This spinning drum carries a toy's column and knocks up loose balls. Zero is the plane where the column stands; sizes are in mm, heights up.

The column's foot has an inside radius of 16.87 and an outside of 18.67, with two opposite notches, 2.2 wide and 3 high. It brings up to 200 N of thrust and 0.76 N m. The drum runs on a bush of 8.5 diameter, whose top face lies at -19.5 and which is parallel down to -26.

Above is a fixed deck with seven equally spaced seats. A 27 ball in a seat has its centre at radius 42.5 and height 14.9. The seats' walls come down to 3.5, but a track between radius 43.3 and 49.7 is free up to 9. The deck's legs stand at radius 59.5 or more, and ribs on the floor reach -35.5. The drum should coast after each push. 100,000 are needed yearly.

The drum is an ABS injection moulding with walls of 1.8 mm in the skirt, 2 mm in the top and 2.2 to 2.4 mm in the cone; the top thickens to about 2.8 mm where it meets the cone. Each wall is kept even all round so that the drum runs true. Its skirt, 50 mm in radius and 29.5 mm deep, puts mass far out, which helps it coast.

A hollow cone leads from the top down to the bush's seat, a bore 8.4 mm wide and 5 mm deep that grips by 0.1 mm. Its closed end takes the thrust straight down the axis.

A spigot 3.5 mm high centres the column with 0.1 mm of clearance. Two keys take the torque, about 22 N each at 0.76 N m.

Two opposite strikers stand on the top, on a 46.5 mm radius. With seven seats, only one ball is hit at a time. They are 5 mm high, so they overlap a seated ball by 3.2 mm, and 1.8 mm thick, which leaves over 2 mm to each side of the track. Both ends ramp at 35°, so the drum can start from rest under a ball and still throw it.

The part in CadQuery (millimetres):

```python
"""Rotor."""

from math import radians, tan
import cadquery as cq

WALL = 2
THIN = 1.8
ROOT = 0.5
DRAFT, LEAST_DRAFT = 1, 0.6
GAP = 0.1
KEY_W, SPIGOT_H, NOTCH_H = 2, 3.5, 3  # keyed spigots between rotor and columns
DRUM_Z = 43.5
HUB_Z = 85.5
DRUM_R = 50
DRUM_H = 29.5
LOWER_R = 18.25
DISH_SEAT_T = 1.5
STRIKER_R, STRIKER_H, STRIKER_TOP, STRIKER_RAMP = 46.5, 5, 3, 35
PIVOT_UP = 11
PIVOT_Z = 11
WELL_R = 13.5
HUB_T = 2.8
BUSH_D = 8.5
BUSH_DEPTH = 5
BUSH_GRIP = 0.1
LOWER_H = HUB_Z - DISH_SEAT_T - DRUM_Z
PIVOT_TOP = PIVOT_Z + PIVOT_UP


def lean(height, angle=DRAFT):
    return abs(height) * tan(radians(angle))


def section(*corners):
    """A polygon; a third number rounds that corner."""
    points = [corner[:2] for corner in corners]
    sketch = cq.Sketch().polygon(points + points[:1])
    for x, y, radius in (corner for corner in corners if len(corner) == 3):
        sketch = sketch.vertices(cq.selectors.NearestToPointSelector((x, y, 0))).fillet(radius).reset()
    return sketch


def revolved(*corners):
    """Revolves a half section of (radius, height) corners about z."""
    return cq.Workplane("XZ").placeSketch(section(*corners)).revolve(360, (0, 0, 0), (0, 1, 0))


def tube(inner, outer, root, tip):
    """A ring wall, drafted from its root to its tip."""
    draft = lean(tip - root, LEAST_DRAFT)
    return revolved((inner, root), (outer, root), (outer - draft, tip), (inner + draft, tip))


def ribs(count, inner, outer, width, root, tip, start=0):
    """Radial ribs or keys, drafted from root to tip."""
    return (
        cq.Workplane("XY", origin=(0, 0, root))
        .polarArray((inner + outer) / 2, start, 360, count)
        .rect(outer - inner, width)
        .extrude(tip - root, taper=LEAST_DRAFT)
    )


thrust, bore, foot_r = PIVOT_TOP + WALL - DRUM_Z, (BUSH_D - BUSH_GRIP) / 2, DRUM_R + lean(DRUM_H)
spigot_r = LOWER_R + lean(LOWER_H, LEAST_DRAFT) - THIN - GAP
ramp = STRIKER_TOP / 2 + STRIKER_H / tan(radians(STRIKER_RAMP))

rotor = revolved(
    (DRUM_R, 0, 1.5), (foot_r, -DRUM_H), (foot_r - THIN, -DRUM_H), (DRUM_R - THIN, -WALL, 0.5),
    (2 * WELL_R, -WALL), (WELL_R + 1, -HUB_T, 1), (bore + WALL, thrust), (bore + THIN, thrust - BUSH_DEPTH),  # hollow hub and the bush's seat
    (bore, thrust - BUSH_DEPTH, ROOT), (bore, thrust), (0, thrust), (0, thrust + WALL), (bore + 0.5, thrust + WALL, 1), (WELL_R - 0.3, 0, 1.5),
)
rotor = rotor.union(tube(spigot_r - THIN, spigot_r, 0, SPIGOT_H))
rotor = rotor.union(ribs(2, spigot_r - 1, LOWER_R, KEY_W, 0, NOTCH_H - 0.5, 90))

# two opposite strikers
strikers = (
    cq.Workplane("YZ")
    .placeSketch(section((-ramp, 0), (ramp, 0), (STRIKER_TOP / 2, STRIKER_H, 2), (-STRIKER_TOP / 2, STRIKER_H, 2)))
    .extrude(DRUM_R, both=True)
    .intersect(tube(STRIKER_R - THIN / 2, STRIKER_R + THIN / 2, 0, STRIKER_H + 1))
)

result = rotor.union(strikers)
```
